Each wheel axle of a small tracked vehicle runs in two 32004 tapered roller bearings (20 x 42 x 15 mm). An end screw clamps both inner rings against a shoulder on the axle. Something between the rings must carry that force, so that it doesn't load the rollers.

Requirements:
- Axle journal: 19.98 mm diameter.
- Nominal gap between the inner rings: 10.0 mm. Their facing ends are 27 mm in outer diameter. Within 3 mm of them, whatever turns with the axle may be at most 25 mm in diameter, to clear the roller cages.
- Housing bore round the gap: 36 mm, standing still while the axle turns.
- End play must come out at 0.03 to 0.08 mm. It is measured on each axle and corrected with bought shim rings, 20 x 28 mm, in steps of 0.05 mm. Leave room for at least 0.2 mm of them.
- Clamp force: up to 15 kN.
- Greased, behind a seal.
- 360 a year.

Two plain rings with the shims between them do the job, provided that they are stiff, square, a little short and clear of the roller cages. I make each 4.9 mm long, which leaves 0.2 mm of the nominal gap for shims. The end play is then set by picking shims, and no ring has to be ground to its axle.

The bore is 20.2 mm and slides over the journal by hand. The outside is 25 mm and stands 5.5 mm clear of the housing all round. At 27 mm, like the ends of the bearings' inner rings, it would be 2 mm too large for the roller cages and could rub on them. So could a 28 mm shim beside a bearing. Between the two spacer rings, the shims lie 4.9 mm from either bearing, and the cages need only 3 mm.

With 0.3 mm chamfers outside, each end face keeps 147 mm², so 15 kN presses on it with 102 MPa.

That is easy for free-cutting steel 11SMnPb30, which a lathe turns and parts off from bar quickly. At two to an axle, 360 axles a year take 720 rings. Blackening is enough protection in grease.

The model, in OpenSCAD:

```openscad
// Bearing spacer.
// Two of these between the cones, with the shims between them, carry the end
// screw's clamp force past the rollers and clear the cages.

$fn = 96;

AXLE_D = 20;
AXLE_BEARING_W = 15;  // 32004
AXLE_SHIM = 0.2;
OUTER_BEARING = 25;

spacer_d = 25;
hole = AXLE_D + 0.2;
edge = 0.3;  // end chamfer
width = (OUTER_BEARING - AXLE_BEARING_W - AXLE_SHIM) / 2;

module bearing_spacer() {
    rotate_extrude()
        polygon([
            [hole / 2, 0],
            [spacer_d / 2 - edge, 0],
            [spacer_d / 2, edge],
            [spacer_d / 2, width - edge],
            [spacer_d / 2 - edge, width],
            [hole / 2, width]
        ]);
}

bearing_spacer();
```
